When a stem runs backward through a harvester head, something must shear the branches on the side toward the head, just where the stem slides; the drive can push a branch against it with 34 kN. The part hangs under a 20 mm steel plate with four 13.5 mm holes, which lie 18 mm behind the stem's sliding plane at 55 mm to each side of the centre and 12 mm behind it at 118 mm to each side, and the saw chain passes 111 mm below that plate. Stems are 50 to 600 mm thick, grit is common, and 60 a year are needed, to be changed in the forest.

A branch comes from below and presses the knife up against the plate, so the plate takes the 34 kN and four M12 screws only hold the knife in place. Unscrewed from above, it drops out.

The knife is an arc of 42CrMo4, 50 high and 66 wide, plasma cut. Its inner face has a radius of 600, twice that of the thickest stem. Every stem therefore touches it in the middle, while the ends reach forward to catch branches at the sides. The arc spans 28 degrees, about 290.

The edge points down and is flush with the sliding plane. One bevel from behind leaves an edge of 55 degrees, blunt enough for grit, with a land of 0.6. It is induction hardened and ground. The threads are 19 deep from the top; under the bevel about 5 of steel is left over the drilled holes, so they stay blind. Below the edge the chain still has 61 of room.

The model, in CadQuery:

```python
"""Fixed knife. Hangs under the steel plate, edge down, and delimbs while the stem runs back.

Drawn upside down: z = 0 is the face against the plate, the edge is at z = 50, and the stem's sliding plane is x = 350.
"""

from math import cos, radians, sin, tan
import cadquery as cq

PITCH = {3: 0.5, 4: 0.7, 5: 0.8, 6: 1, 8: 1.25, 10: 1.5, 12: 1.75, 16: 2, 20: 2.5}
BED_X = 350
EDGE_LAND = 0.6
TOP_KNIFE_ARC = 600
FIXED_KNIFE, FIXED_KNIFE_WIDE, FIXED_KNIFE_HALF, FIXED_BEVEL = 50, 66, 14, 35
FIXED_KNIFE_SCREWS = [(332, -55), (332, 55), (338, -118), (338, 118)]


def tapped(d, deep, pitch=None):
    """A blind thread from z = 0 upward, with the tap drill's run-out and point."""
    pitch = pitch or PITCH[d]
    core, floor = round(d - pitch, 1) / 2, deep + 3 * pitch
    return (
        cq.Workplane("XZ")
        .polyline([(0, -5), (d / 2, -5), (d / 2, deep), (core, deep), (core, floor), (0, floor + core / tan(radians(59)))])
        .close()
        .revolve(360, (0, 0), (0, 1))
    )


def radial(centre, angle):
    """A standing plane through a blade's centre: x outward, y up."""
    a = radians(angle)
    return cq.Plane(origin=(*centre, 0), xDir=(cos(a), sin(a), 0), normal=(sin(a), -cos(a), 0))


TOP_KNIFE_CENTRE = (BED_X + TOP_KNIFE_ARC, 0)

back = TOP_KNIFE_ARC + FIXED_KNIFE_WIDE
back_height = FIXED_KNIFE - (FIXED_KNIFE_WIDE - EDGE_LAND) * tan(radians(FIXED_BEVEL))

knife = (
    cq.Workplane(radial(TOP_KNIFE_CENTRE, 180 - FIXED_KNIFE_HALF))
    .polyline([
        (TOP_KNIFE_ARC, 0),
        (back, 0),
        (back, back_height),
        (TOP_KNIFE_ARC + EDGE_LAND, FIXED_KNIFE),
        (TOP_KNIFE_ARC, FIXED_KNIFE),
    ])
    .close()
    .revolve(2 * FIXED_KNIFE_HALF, (0, 0), (0, 1))
)

screw = tapped(12, 19)
for x, y in FIXED_KNIFE_SCREWS:
    knife = knife.cut(screw.translate((x, y, 0)))

result = knife
```
